- Joins a damper's rod to the thigh part of a child's prosthetic knee.
- Datum: the axis of the 4 mm cross pin, which must turn with this part.
- It swings in a slot 10.4 mm wide.
- The rod comes from below. It is 4.96 mm across, with a 60° cone (30° to the rod's axis) from 9.2 mm below the pin's axis, then an M4 thread that ends 3 mm below it. A 2 mm hex key must reach the rod's end from above.
- A plastic sleeve with a 5.9 mm hole is pressed up against it, 3.5 mm below the axis. A coil spring, 6.1 mm inside, stands under the sleeve's lid and needs centring.
- Loads along the rod: 950 N push, 1,800 N pull.
- Outdoors, wet; 1,000 a year.

The eye is small and takes its load in both directions at every step, so I mill it from 420 stainless. It is 10.2 mm wide, which leaves 0.1 mm to each side of the slot.

The pin's hole is 3.97 mm, a press fit, so that the pin turns with the eye. The outside is rounded to 4.3 mm, which leaves 2.3 mm of metal beside the pin. 

The M4 hole runs right up through the crown, across the pin's hole, so the hex key can reach the rod before the pin goes in. At the bottom it opens in a cone that seats the rod. A 5.8 mm nose reaches down through the sleeve and centres the spring. Its wall round the thread has a section of 13.9 mm², so the worst pull gives 1,800 / 13.9 = 130 MPa.

CAD program (CadQuery, mm):

```python
"""Rod eye."""

from math import dist, radians, tan
import cadquery as cq

E, F = (0, -86.5), (15.8, -5.8)  # damper foot and rod eye
LEAD_IN = 0.3
PRESS = 0.03
PIN_D = 4
DAMPER_L = dist(E, F)
ROD_D = 5
ROD_PLAY = 0.04
SEAL_LEAD_ANGLE = 30
SLEEVE_TOP = 78.7
EYE_Z, EYE_R, EYE_HALF, EYE_NOSE_D = 73, 4.3, 5.1, 5.8  # its nose reaches down inside the return spring
STUD_D = 4
LEAD_SLOPE = tan(radians(SEAL_LEAD_ANGLE))
CONE_TOP = EYE_Z + (ROD_D - ROD_PLAY - STUD_D) / 2 / LEAD_SLOPE  # the cone leads the rod into its seal, and seats the eye


def make_rod_eye():
    """Its origin is on pin F."""
    end, foot, cone = EYE_Z - DAMPER_L, SLEEVE_TOP - DAMPER_L, CONE_TOP - DAMPER_L
    eye = (
        cq.Workplane("XZ")
        .circle((PIN_D - PRESS) / 2)
        .moveTo(-EYE_R, foot)
        .lineTo(EYE_R, foot)
        .lineTo(EYE_R, 0)
        .threePointArc((0, EYE_R), (-EYE_R, 0))
        .close()
        .extrude(EYE_HALF, both=True)
        .faces("|Y")
        .edges(cq.selectors.RadiusNthSelector(0))
        .chamfer(LEAD_IN)
    )
    nose = cq.Workplane("XY", origin=(0, 0, end)).circle(EYE_NOSE_D / 2).extrude(foot - end)
    stud_hole = (
        cq.Workplane("XZ")
        .polyline([(0, end), ((ROD_D - ROD_PLAY) / 2, end), (STUD_D / 2, cone), (STUD_D / 2, EYE_R + 1), (0, EYE_R + 1)])
        .close()
        .revolve(360, (0, 0), (0, 1))
    )
    return eye.union(nose).cut(stud_hole)


result = make_rod_eye()
```
